- Upper shell of a bench hotplate stirrer; mains wiring inside. Datum: hotplate axis at bench level; x right, y rear, z up, mm.
- Room: 185 × 260.
- Base: rim inside the wall at z 24; 2.9 screws at (±69, −100, 35), (±60, 54, 46).
- Hot unit: ring, inner radius 56, stands at z 60; slots 1.9 wide at 90, 210, 330°. Screws pass at (±45, ±8); rotor, wires, air inside it.
- Panel: tilted 28° through (0, −107, 46). M7 bushes at x ±53; lamps at ±26.5, 3 upslope; film 152 × 54.5 × 0.3, over a clear strip 63 × 10 × 0.2 at the lamps. Board 12.5 below.
- Power board: below z 46; screws at x 37/69, y −59/39.
- Rear face y 92, z 40.5: snap-in inlet 32 × 27.5 at x −20, switch 22 × 19.4 at x 22; wall 2.
- Upright 8 mm rod at (−70, 88.5); its lowest 4 mm have a flat, 6.5 across.
- 100 N on the ring, 60 N on the rod; 80 °C; spills.
- 20,000 yearly.

Mains wiring and 80 °C call for a flame-retardant plastic, and 20,000 a year pays for a mould: PC-ABS V0. Walls are 2.5 mm with 1 degree of draft. The rear bay is 2 mm thick, as the snap-in parts need, and one slide cores its cut-outs.

Spills shape the top. A curb 6 mm high surrounds the deck's opening and stands about 2.7 mm inside the hot unit's ring, too far to wick. Three keys, 1.6 mm wide, centre the ring in its slots. A ridge above the panel and a 3 mm dam at the rear turn water away from controls and inlet.

The rod's socket is slit, so it works as a spring clip: the two ribs beside the slit stand 0.15 mm into the rod and press it against the others. Screw bosses have 2.4 mm pilot holes for the 2.9 mm screws. The film lies in a recess 0.3 mm deep, so its edge does not catch a cloth.

The part in CadQuery (millimetres):

```python
"""Housing."""

import math
import cadquery as cq


def polar(r, angle):
    return r * math.cos(math.radians(angle)), r * math.sin(math.radians(angle))


def both_sides(*points):
    return [(side * x, y) for x, y in points for side in (-1, 1)]


WALL, DRAFT, EDGE_R = 2.5, 1, 3
SEAM_Z, DECK_Z = 22, 60
CEILING_Z = DECK_Z - WALL
FRONT_Y, REAR_Y = -132, 88
PLAN = [(84, FRONT_Y, 20), (81.5, -75, 12), (80, -70.5, 12), (77, REAR_Y, 38)]  # right half: x, y, corner radius
SLOPE, KNOB_Y, KNOB_Z = 28, -107, 46
PANEL = cq.Plane(origin=(0, KNOB_Y, KNOB_Z), xDir=(1, 0, 0), normal=(0, *polar(1, 90 + SLOPE)))
RIDGE_V, RIDGE_R, VALLEY_R = 38, 4, 5  # spill ridge, up the panel from the knobs
BAY_W, BAY_Y, BAY_R, BAY_WALL, DAM_H = 104, 92, 11, 2, 3  # rear bay, and the dam that keeps spills off it
INLET_AT, INLET_CUT = (20, 18.5), (32, 27.5)  # cut-out for an IEC 60320 C14 inlet with fuse, on its side
SWITCH_AT, SWITCH_CUT = (-22, 18.5), (22, 19.4)
WINDOW_R, WINDOW_W, CURB_R, CURB_H = 51, 72, 53.2, 6  # opening under the hot unit, and the curb that keeps spills out of it
KEY_ANGLES = (90, 210, 330)
KEY_L = 5
KEY_W = 1.6
KEY_H = 2.5
LUG_AT, LUG_R, LUG_Z, LUG_FLANK, LUG_WALL = (-70, 88.5), 8, 47, 36, 2
SOCKET_D, SOCKET_FLOOR, SOCKET_RIB_R, SOCKET_RIBS = 8.8, 2.5, 0.8, (72, 115, 158)
SOCKET_SLIT, GRIP_RIB, ROD_GRIP, SOCKET_LEAD = 1.7, 30, 0.15, 1.5  # the ribs beside the slit stand into the rod
BOSS_D, PILOT_D, PILOT_L, CLEAR_D = 6.4, 2.4, 11.5, 3.4  # for 2.9 tapping screws
CASE_SCREWS = [(x, y, 35) for x, y in both_sides((69, -100))] + [(x, y, 46) for x, y in both_sides((60, 54))]
SEAT_RIBS_Y, RIB_T = (-88, -30, 15), 1.4
BOARD_RIB_X, BOARD_RIB_V, BOARD_RIB_L = 38, 18, 8  # bear the panel board where it is plugged
RIM_Z = SEAM_Z + 2
KNOB_X = 53
LED_X = 26.5
LED_V = 3
LED_D = 3
OVERLAY = [(76.5, -23.5, 13), (74, 31, 5)]  # right half: across, up the panel, corner radius
OVERLAY_T = 0.3
OVERLAY_PLAY = 0.2
LAMP_WINDOW_W = 10
LAMP_WINDOW_T = 0.2
POT_H = 10
POT_BUSH = 7
POT_HOLE = POT_BUSH + 0.4
POWER_HOLES = both_sides((16, -49), (16, 49))
POWER_AT = (53, -10, 46)
POWER_SCREWS = [(POWER_AT[0] + x, POWER_AT[1] + y) for x, y in POWER_HOLES]
NECK_R = 56
DRIVE_SCREWS = both_sides((45, -8), (45, 8))
ROD_D = 8
ROD_FLAT = 6.5
ROD_FLAT_L = 4


def rounded(corners):
    """A closed wire from its corners: x, y, corner radius."""
    face = cq.Face.makeFromWires(cq.Wire.makePolygon([cq.Vector(x, y) for x, y, _ in corners], close=True))
    for x, y, r in corners:
        if r:
            corner = min(face.Vertices(), key=lambda v: math.hypot(v.X - x, v.Y - y))
            face = face.fillet2D(r, [corner])
    return face.outerWire()


def outline(half):
    """A symmetrical wire from the rounded corners of its right half."""
    return rounded([*half, *[(-x, y, r) for x, y, r in reversed(half)]])


def inset_by(wire, amount):
    return wire.offset2D(-amount)[0] if amount else wire


def place(wire, plane):
    """A workplane with the wire drawn on it, ready to extrude."""
    return cq.Workplane(plane).add(wire.moved(cq.Location(plane))).toPending()


def drafted(wire, z, height, taper):
    """A prism on a wire at z, up or down, that narrows by the taper."""
    end = wire.offset2D(-abs(height) * math.tan(math.radians(taper)), "intersection")[0]
    sections = [wire.moved(cq.Location((0, 0, z))), end.moved(cq.Location((0, 0, z + height)))]
    return cq.Workplane(obj=cq.Solid.makeLoft(sections))


def bay_plan():
    return outline([(BAY_W / 2, BAY_Y - 40, BAY_R), (BAY_W / 2, BAY_Y, BAY_R)])


def shell_body(inset):
    """Deck and sloping panel as one solid; inset by a wall, the room inside."""
    ridge, foot = PANEL.toWorldCoords((0, RIDGE_V, 0)), PANEL.toWorldCoords((0, -40, 0))
    valley = (ridge.y + ridge.z - DECK_Z, DECK_Z)
    side = rounded([
        (foot.y, 0, 0),
        (REAR_Y + 10, 0, 0),
        (REAR_Y + 10, DECK_Z, 0),
        (*valley, VALLEY_R),
        (ridge.y, ridge.z, RIDGE_R),
        (foot.y, foot.z, 0),
    ])
    return (
        place(inset_by(outline(PLAN), inset), cq.Plane.XY(origin=(0, 0, SEAM_Z)))
        .extrude(DECK_Z + 5 - SEAM_Z, taper=DRAFT)
        .intersect(place(inset_by(side, inset), cq.Plane.YZ(origin=(-100, 0, 0))).extrude(200))
        .faces()
        .filter(lambda f: f.normalAt().z > 0.5)
        .edges()
        .filter(lambda e: abs(e.Center().x) > 1 or not FRONT_Y + 10 < e.Center().y < REAR_Y - 10)
        .fillet(max(EDGE_R - inset, 0.8))
    )


def housing_room():
    return (
        place(inset_by(bay_plan(), BAY_WALL), cq.Plane.XY(origin=(0, 0, SEAM_Z)))
        .extrude(CEILING_Z - SEAM_Z, taper=DRAFT)
        .union(shell_body(WALL))
    )


def bay():
    trough = drafted(inset_by(bay_plan(), 2 * BAY_WALL), DECK_Z, DAM_H + 1, -20).faces("<Z").edges().fillet(1.5)
    above = cq.Plane(origin=(0, BAY_Y - 3.5, DECK_Z + DAM_H), xDir=(1, 0, 0), normal=(0, -1, 1.5))
    return (
        place(bay_plan(), cq.Plane.XY(origin=(0, 0, SEAM_Z)))
        .extrude(DECK_Z + DAM_H - SEAM_Z, taper=DRAFT)
        .faces(">Z")
        .edges()
        .fillet(1)
        .cut(trough)
        .cut(cq.Workplane(above).rect(200, 200).extrude(60))  # the dam's ends run out
    )


def rod_lug():
    """The lug on the rear left corner: two cored flanks tie a ribbed socket to the wall. Slit toward the wall, the socket is a spring clip."""
    _, _, corner_r = PLAN[-1]
    centre = cq.Vector(-PLAN[-1][0] + corner_r - 1, REAR_Y - corner_r) - cq.Vector(*LUG_AT)
    seat = cq.Plane(origin=(*LUG_AT, SEAM_Z), xDir=centre, normal=(0, 0, 1))
    tip, reach, high = LUG_R / math.sin(math.radians(LUG_FLANK)), 19, LUG_Z - SEAM_Z
    ribs = [(ROD_D / 2 - ROD_GRIP, GRIP_RIB), *[(ROD_D / 2, angle) for angle in SOCKET_RIBS]]
    key_x, key_z = ROD_D / 2 - ROD_FLAT, SOCKET_FLOOR + ROD_FLAT_L - 0.3
    half_w = (reach + tip) * math.tan(math.radians(LUG_FLANK))
    plan = rounded([(-tip, 0, LUG_R), (reach, -half_w, 0), (reach, half_w, 0)])

    up = cq.Vector(0, 0, 1)
    socket_disc = cq.Face.makeFromWires(cq.Wire.makeCircle(SOCKET_D / 2 + LUG_WALL, cq.Vector(0, 0, 0), up))
    corner_disc = cq.Face.makeFromWires(cq.Wire.makeCircle(corner_r + 0.2, cq.Vector(centre.Length, 0, 0), up))
    pocket = cq.Face.makeFromWires(inset_by(plan, LUG_WALL)).cut(socket_disc, corner_disc).clean().Faces()[0]
    pocket = pocket.fillet2D(1, [v for v in pocket.Vertices() if abs(v.Y) > 1])

    socket = cq.Workplane(obj=cq.Solid.makeCone(SOCKET_D / 2 - 0.1, SOCKET_D / 2 + 0.15, high))
    grip_l = high - 2 * SOCKET_LEAD
    for crest, angle in ribs:  # no draft where they grip
        for side in (-1, 1):
            x, y = polar(crest + SOCKET_RIB_R, side * angle)
            socket = socket.cut(cq.Workplane(origin=(x, y, 0)).circle(SOCKET_RIB_R).extrude(grip_l))
            socket = socket.cut(cq.Solid.makeCone(SOCKET_RIB_R, 0.35, SOCKET_LEAD, cq.Vector(x, y, grip_l)))
    key = (  # half a floor, and the key for the rod's flat
        cq.Workplane("XZ", origin=(0, LUG_R, 0))
        .polyline([
            (-LUG_R, 0),
            (0.5, 0),
            (0.4, SOCKET_FLOOR),
            (key_x, SOCKET_FLOOR),
            (key_x, key_z - 0.4),
            (key_x - 0.3, key_z),
            (-LUG_R, key_z),
        ])
        .close()
        .extrude(2 * LUG_R)
    )
    slit = cq.Workplane().center(SOCKET_D / 2 + 1, 0).rect(2 * LUG_WALL + 1, SOCKET_SLIT).val()
    socket = socket.cut(key).union(drafted(slit, high, -high, 0.6))

    lug = (
        place(plan, cq.Plane.XY())
        .extrude(high, taper=0.6)
        .faces(">Z")
        .edges()
        .fillet(0.6)
        .cut(drafted(pocket.outerWire(), high, -high, 0.6))
        .cut(socket)
    )
    return cq.Workplane(obj=lug.val().moved(cq.Location(seat)))


def rear_cutouts(depth):
    cut = cq.Workplane()
    for (u, v), size, r in ((INLET_AT, INLET_CUT, 1), (SWITCH_AT, SWITCH_CUT, 0.3)):
        cut = cut.union(
            cq.Workplane("XZ", origin=(-u, BAY_Y - BAY_WALL - 2, SEAM_Z + v))
            .rect(*size)
            .extrude(-depth)
            .edges("|Y")
            .fillet(r)
        )
    return cut


def deck_keys():
    """The keys on the deck."""
    return (
        cq.Workplane("XY", origin=(0, 0, DECK_Z))
        .polarArray(NECK_R + 0.4, KEY_ANGLES[0], 360, len(KEY_ANGLES))
        .rect(KEY_L, KEY_W)
        .extrude(KEY_H, taper=DRAFT)
    )


def board_ribs():
    foot = PANEL.toWorldCoords((0, BOARD_RIB_V, -WALL - POT_H))
    ribs = cq.Workplane()
    for wire in cq.Workplane().pushPoints(both_sides((BOARD_RIB_X, foot.y))).rect(RIB_T - 0.4, BOARD_RIB_L).vals():
        ribs = ribs.union(drafted(wire, foot.z - BOARD_RIB_L / 2, DECK_Z - foot.z + BOARD_RIB_L / 2, -0.55))
    return ribs.cut(cq.Workplane(PANEL).workplane(offset=-WALL - POT_H).rect(200, 200).extrude(-100))


def pot_holes():
    """Square to the panel, so that nut and potentiometer bear all round."""
    return (
        cq.Workplane(PANEL)
        .workplane(offset=-OVERLAY_T)
        .pushPoints(both_sides((KNOB_X, 0)))
        .circle(POT_HOLE / 2)
        .extrude(OVERLAY_T - WALL)
    )


def lamp_window():
    return cq.Workplane().center(0, LED_V).slot2D(2 * LED_X + LAMP_WINDOW_W, LAMP_WINDOW_W).val()


def panel_recess(wire, depth):
    """A recess in the panel with upright sides."""
    floor = inset_by(wire, -OVERLAY_PLAY).moved(cq.Location(PANEL) * cq.Location((0, 0, -depth)))
    return cq.Solid.extrudeLinear(cq.Face.makeFromWires(floor), cq.Vector(0, 0, 2))


def make_housing():
    inside = cq.Workplane()  # bosses and ribs
    for x, y, z in [*CASE_SCREWS, *[(x, y, POWER_AT[2]) for x, y in POWER_SCREWS]]:
        at = cq.Vector(x, y, z)
        inside = inside.union(cq.Solid.makeCone(BOSS_D / 2, BOSS_D / 2 + 0.3, 16, at))
        inside = inside.cut(cq.Solid.makeCone(PILOT_D / 2 + 0.05, PILOT_D / 2 - 0.05, PILOT_L, at))
    for y in SEAT_RIBS_Y:  # these ribs stand on the base's rim
        wall_x = next(
            x0 + (x1 - x0) * (y - y0) / (y1 - y0)
            for (x0, y0, _), (x1, y1, _) in zip(PLAN, PLAN[1:])
            if y0 <= y <= y1
        )
        for wire in cq.Workplane().pushPoints(both_sides((wall_x - WALL, y))).rect(4, RIB_T - 0.5).vals():
            inside = inside.union(drafted(wire, RIM_Z, DECK_Z - RIM_Z, -0.55))
    inside = inside.union(board_ribs()).intersect(shell_body(WALL / 2))

    deck = cq.Vector(0, 0, DECK_Z)
    housing = (
        shell_body(0)
        .union(bay())
        .union(rod_lug())
        # the curb stands too far from the hot unit's ring to wick
        .union(cq.Solid.makeCone(CURB_R + 0.15, CURB_R - 0.05, CURB_H, deck))
        .cut(cq.Solid.makeCone(WINDOW_R + 0.2, WINDOW_R + 0.4, CURB_H, deck))
        .union(deck_keys())
        .cut(housing_room())
        .union(inside)
    )

    w = WINDOW_W / 2
    h = math.sqrt(WINDOW_R**2 - w**2)
    window = (
        cq.Workplane()
        .moveTo(w, -h)
        .lineTo(w, h)
        .threePointArc((0, WINDOW_R), (-w, h))
        .lineTo(-w, -h)
        .threePointArc((0, -WINDOW_R), (w, -h))
        .close()
        .val()
    )
    housing = housing.cut(drafted(window, DECK_Z, -WALL, 1))
    clear_r = CLEAR_D / 2
    for x, y in DRIVE_SCREWS:
        at = cq.Vector(x, y, CEILING_Z)
        housing = housing.cut(cq.Solid.makeCone(clear_r - WALL * math.tan(math.radians(1)), clear_r, WALL, at))

    housing = housing.cut(panel_recess(outline(OVERLAY), OVERLAY_T))
    housing = housing.cut(panel_recess(lamp_window(), OVERLAY_T + LAMP_WINDOW_T))
    for x in (-LED_X, LED_X):  # cored upright, so no slide is needed
        at = PANEL.toWorldCoords((x, LED_V, -WALL / 2)) - cq.Vector(0, 0, 5)
        housing = housing.cut(cq.Solid.makeCone(LED_D / 2 + 0.7, LED_D / 2 + 0.9, 10, at))
    return housing.cut(pot_holes()).cut(rear_cutouts(10))


result = make_housing()
```
